This part lies on the wooden plinth of an indoor kiosk, keeps it from tipping and carries its column and mains parts. 100 a year.

Datum: the column's axis, y to the rear.

- Weighs at least 15 kg.
- Held by four M8 screws from below, through 22 mm of wood, at (±240, ±55).
- Takes the column's foot on four M8 screws at (±60, ±60), with a tipping moment of 156 N m.
- Takes M5 screws from above at (±56.6, ±98), (±256, 0) and (±25, 152).
- Takes M4 screws at (-171, ±95), (-215, ±95) and (-110, -25).
- Takes M4 earth screws at (155, 110) and (-152, ±70), which need bare metal.
- A cover surrounds it: stay inside an oval of 600 x 456 mm. Between |x| = 20 and 115, recesses in the cover reach in to |y| = 190.

Weight, threads and earthing all point to steel. I use one 12 mm S235 plate, its outline laser cut, with every hole drilled and tapped straight into it, so no nuts are needed underneath where the wood lies. The core holes are 3.3 mm for M4, 4.2 mm for M5 and 6.8 mm for M8; the two smaller sizes can't be laser cut cleanly through 12 mm.

The outline is an oval of 580 x 440 mm, cut off flat at y = ±186. The flats clear the cover's recesses by 4 mm and are simpler than four notches. The area is about 186,000 mm², so the mass is 186,000 x 12 x 7.85e-6 = 17.5 kg.

The tipping moment loads the column's screws with 156 N m / 0.12 m / 2 = 650 N each, which is light for M8 in steel. Twelve millimetres gives an M8 screw up to one and a half diameters of thread.

The plate is powder coated against damp. Threads and earth points are masked, so the earth terminals meet bare metal.

The part in OpenSCAD (millimetres):

```openscad
// Ballast plate.

$fn = 96;

SIDES = [-1, 1];  // left, right

// A point with its images in both axes.
function mirrored(point, about = [0, 0]) =
    [for (i = SIDES, j = SIDES) about + [i * point[0], j * point[1]]];

function ring_of(radius, angles) =
    [for (angle = angles) radius * [cos(angle), sin(angle)]];

BALLAST_A = 290;
BALLAST_B = 220;
BALLAST_FLAT = 186;
BALLAST_T = 12;
BALLAST_BOLTS = mirrored([240, 55]);
SUPPLY_X = -193;
SUPPLY_HOLE = [22, 95];
SUPPLY_SCREWS = mirrored(SUPPLY_HOLE, about = [SUPPLY_X, 0]);
EARTH_STUDS = [
    [155, 110],   // inlet
    [-152, 70],   // supply
    [-152, -70],  // riser
];
RISER_CLIP = [-110, -25];
CLEAT_X = 256;
CLEATS = [for (side = SIDES) [side * CLEAT_X, 0]];
INLET_SCREWS = [for (side = SIDES) [side * 25, 152]];
SLEEVE_R = 140;
SLEEVE_WALL = 3;
RIB_PITCH = 32;
CREST_R = 20;
ROOT_R = 6;
RIB_FLANK = asin(RIB_PITCH / 2 / (CREST_R + ROOT_R));
CUFF_R = SLEEVE_R - (CREST_R + ROOT_R) * (1 - cos(RIB_FLANK));  // outer radius of the plain ends of a ribbed sleeve round the column; its brackets are screwed to this plate
SLEEVE_ANGLES = [60, 120, 240, 300];
SLEEVE_BRACKET_R = CUFF_R - SLEEVE_WALL - 0.3;
SLEEVE_FOOT_HOLE = 18;
SLEEVE_FEET = ring_of(SLEEVE_BRACKET_R - SLEEVE_FOOT_HOLE, SLEEVE_ANGLES);
FLANGE_BOLTS = mirrored([60, 60]);

// Round holes, to be cut from a profile.
module holes(points, d) {
    for (point = points)
        translate(point) circle(d = d);
}

linear_extrude(BALLAST_T)
difference() {
    intersection() {
        scale([1, BALLAST_B / BALLAST_A]) circle(BALLAST_A, $fn = 360);
        square([2 * BALLAST_A + 2, 2 * BALLAST_FLAT], center = true);
    }
    holes(concat(BALLAST_BOLTS, FLANGE_BOLTS), 8);
    holes(concat(SLEEVE_FEET, CLEATS, INLET_SCREWS), 5);
    holes(concat(SUPPLY_SCREWS, EARTH_STUDS, [RISER_CLIP]), 4);
}
```
